- Centre contact of a BNC jack; it grips the plug's pin and carries 3 A.
- Plug pin: 1.32 to 1.37 mm across, entering at least 4.95 mm. Entry at most 13.3 N; withdrawal of the thinnest at least 0.56 N.
- Datum: the rear face, against a shoulder on the centre conductor. A spigot there, 1.35 mm across and 1.5 mm long, is brazed in.
- Alumina tube around it: bore 2.2 mm up to 2.55 mm, then 2.6 mm. The tube ends at 9.55 mm, and the contact must not stand out of it.
- Goes through a vacuum furnace near 840 C and must still spring afterwards; service -196 to 450 C.
- 2,400 a year.

The furnace rules out copper spring alloys, which would go soft. Hard-drawn nickel alloy 625 should keep enough yield, though its temper after brazing needs a test. The socket is drilled from both ends, turned, slit with a saw and nickel plated.

It is 2.15 mm across, so the tube's bore centres its solid rear, and 9.5 mm long, just inside the tube's end. The 1.4 mm bore fits the spigot and leaves 8 mm of depth for the plug.

Two crossed slits, 0.4 mm wide and 6.5 mm long, make four fingers. They stay straight: a 1.1 mm lip at the mouth does the gripping, so nothing has to be bent shut. Each finger presses with an estimated 1.2 to 1.5 N. Withdrawal is then 4 × 1.2 × 0.2 = 1.0 N, and entry over the 45 degree lead-in about 9 N. The tube stops each finger after 0.225 mm.

The part in CadQuery (millimetres):

```python
"""Socket. Four spring fingers, bored from behind up to their lip; brazed end at z = 0."""

from math import radians, tan
import cadquery as cq

PIN_D = 2.15
SLIT_W, LIP_D, LIP_LEAD = 0.4, 1.1, 0.25  # sawn, straight fingers with a lip, not bent shut
SOCKET_L, SOCKET_BORE, SLIT_L, LIP_L, DRILL_POINT = 9.5, 1.4, 6.5, 0.6, 140
DOWN = (True, True, False)

lip, bore = LIP_D / 2, SOCKET_BORE / 2
cone = (bore - lip) / tan(radians(DRILL_POINT / 2))

socket = (
    cq.Workplane("XZ")
    .polyline([
        (bore, 0), (PIN_D / 2, 0), (PIN_D / 2, SOCKET_L), (lip + LIP_LEAD, SOCKET_L),
        (lip, SOCKET_L - LIP_LEAD), (lip, SOCKET_L - LIP_L), (bore, SOCKET_L - LIP_L - cone),
    ])
    .close()
    .revolve(360, (0, 0, 0), (0, 1, 0))
)
slits = cq.Workplane("XY", origin=(0, 0, SOCKET_L - SLIT_L))
socket = (
    socket
    .cut(slits.box(SLIT_W, PIN_D, SLIT_L, centered=DOWN))
    .cut(slits.box(PIN_D, SLIT_W, SLIT_L, centered=DOWN))
)

result = socket
```
